Above a pair of cabinet doors there is a 2 mm slit through which a thin blade could reach the lock bolts. We need a piece under the lintel that closes it from behind and backs the doors' upper seal. Depths are from the cabinet's outer face, widths from the doorway's middle.

The doorway is 496 wide, and the shut leaves' back faces are at 20 mm depth. The seal is a foam strip, 360 long, 6 high and 5 thick, which works at 3.5 mm and then pushes with about 9 N in all. The lintel's flat underside runs in to 55 mm depth.

Two lock noses hang 32 mm down from the lintel at ±58 mm. Each is 30 wide, reaches from 26 to 53 mm depth, and can be shifted 2 mm sideways for setting. Don't take more than 12 mm off the doorway's height. 300 a year.

An angle does both jobs, except at the slit's ends, which it leaves open as drawn: one leg lies against the lintel, and the other hangs down as a lip behind the slit. It is 1.2 mm DC01, laser cut with one bend, and 364 mm long for the 360 mm seal.

The lip's front face is at 23.5 mm depth. That leaves the foam its 3.5 mm in front of the leaves. It hangs down 10 mm, which covers the slit along the lip's length and gives the 6 mm foam a full backing. Beyond the lip, 66 mm of slit stay open at each end. A straight blade put in there at the flattest slant, from the doorway's edge past the lip's end, is 24.7 + 109 x 24.7 / 66 = 65 mm deep when it comes level with the nearer lock nose, and passes 12 mm behind it. A bent one can still be led round the lip's end toward the lock, so the slit isn't closed as the brief asks. The lip can't simply be longer, because the arms of the doors' opening stops swing in to 40 mm depth there. Each end needs a strip of the same sheet, 10 mm high and welded on edge to the lintel: from the lip's end straight in to 42 mm depth, then along to the doorway's edge. That clears the arms by 2 mm.

The flat leg is 17 mm deep and would run into the lock noses. Two notches 35 mm wide let them through, with 2.5 mm on each side for setting the locks. The notches stop 3.6 mm down the lip, so its lower 6.4 mm runs unbroken behind the foam. Over the notches the slit stays open, and a blade there meets the lock's nose. One under 4.5 mm wide can slip past beside a nose that is shifted by 2 mm, but the bolt lies inside the nose, behind its side wall. The angle is welded to the lintel and powder coated with the cabinet.

The part in build123d (millimetres):

```python
"""Door stop. Closes the slit over the leaves, except at its ends, and carries their upper seal; z points down from the lintel's underside.
y runs from the doorway's middle, and x outward, with the cabinet's outer face at x = 197.5."""

from math import atan2, cos, sin
from build123d import *

WIDTH = 395
SIDE = WIDTH / 2
SKIN = 1.2
DOOR_T = 20
LOCK_HALF = 58
LOCK_NOTCH = 35
SEAL_T = 5
SEAL_SQUEEZE = 1.5
LIP_L = 364
LIP_H = 10
LIP_X = SIDE - DOOR_T - SEAL_T + SEAL_SQUEEZE
THRESHOLD_X = 157
CUT, BOTH = Mode.SUBTRACT, (1, -1)


def outline(points, radii=(), plane=Plane.XY):
    """A polygon with the given radius at each corner."""
    area = sum(a[0] * b[1] - a[1] * b[0] for a, b in zip(points, points[1:] + points[:1]))
    with BuildSketch(plane) as sketch:
        Polygon(*(points if area > 0 else points[::-1]), align=None)
        for point, radius in zip(points, radii):
            if radius:
                fillet(sketch.vertices().sort_by_distance(Vector(*point))[0], radius)
    return sketch.sketch


def beside(points, by):
    """The corners of a line that runs to the left of the given one, and how far it turns at each."""
    ways = [atan2(b[1] - a[1], b[0] - a[0]) for a, b in zip(points, points[1:])]
    corners, turns = [], []
    for (x, y), before, after in zip(points, ways[:1] + ways, ways + ways[-1:]):
        turn = atan2(sin(after - before), cos(after - before))
        reach, middle = by / cos(turn / 2), before + turn / 2
        corners.append((x - reach * sin(middle), y + reach * cos(middle)))
        turns.append(turn)
    return corners, turns


def folded(plane, points, thickness, radius=None):
    """The section of a bent sheet: one face runs through the points, and the metal lies to their left."""
    radius = radius or thickness
    other, turns = beside(points, thickness)
    near, far = ([0 if turn == 0 else radius + thickness * (s * turn > 0) for turn in turns] for s in BOTH)
    return outline(points + other[::-1], near + far[::-1], plane)


with BuildPart() as part:
    extrude(folded(Plane.XZ, [(THRESHOLD_X, 0), (LIP_X, 0), (LIP_X, LIP_H)], SKIN), LIP_L / 2, both=True)
    with Locations(*[(LIP_X, s * LOCK_HALF) for s in BOTH]):
        Box(LIP_X - THRESHOLD_X, LOCK_NOTCH, 3 * SKIN, align=(Align.MAX, Align.CENTER, Align.MIN), mode=CUT)

result = part.part
```
